On a spray drone, each nozzle must hang well below its motor. A rubber tube under the motor forms the flexible upper joint; this part bridges the distance from there to the nozzle. Heights are from the rubber tube's lower end, z = 0. The liquid has its own hose.

- Rubber tube: 13 mm bore. Up to 35 mm of it is free above z = 0, of which at least 8 mm must stay empty so that it can bend.
- Nozzle body: a socket of 14.15 mm bore, 20 mm deep, crossed by a 2 mm spring pin 10 mm above its floor. The spray tip lies 58 mm below that floor.
- Spray tip: between z −150 and −200.
- Light, and not bent by a knock that folds the rubber.
- Fertiliser and water; 16,000 a year.

The nozzle's socket calls for 14 mm outside, and the same size stretches the 13 mm rubber enough to hold. As no liquid runs inside, plain drawn tube will do: 6061-T6 with a 1 mm wall, sawn, drilled and anodised. It weighs about 16 g and is far stiffer than the rubber, so a knock bends the joint above it.

The length is 145 mm. Of this, 25 mm sits in the rubber, which leaves 10 mm empty for bending. The other 120 mm puts the spray tip at 120 + 58 = 178 mm below the rubber, near the middle of the range.

One 2 mm hole goes through both walls, 10 mm from the lower end, in line with the socket's pin. The pin stops the nozzle from turning or dropping, and can be driven out to change either piece.

The part in FreeCAD (millimetres):

```python
"""Nozzle rod. Here z = 0 is the rod's lower end, 120 mm below the rubber tube's lower end, and z points up.

ROD_TOP and ROD_END are measured from the arm's axis, 85 mm above the rubber tube's lower end; only their difference, the length, is used.
"""

import FreeCAD as App
import Part
from FreeCAD import Vector

ROD_D = 14
ROD_TOP = -60
ROD_END = -205
NOZZLE_PIN = 10


def make_ring(outside, inside, length):
    """Tubes, hoses, washers and flat seals, standing on z = 0."""
    return Part.makeCylinder(outside / 2, length).cut(Part.makeCylinder(inside / 2, length))


rod = make_ring(ROD_D, ROD_D - 2, ROD_TOP - ROD_END)
rod = rod.cut(Part.makeCylinder(1, 2 * ROD_D, Vector(-ROD_D, 0, NOZZLE_PIN), Vector(1, 0, 0)))

result = rod
Part.show(result)
```
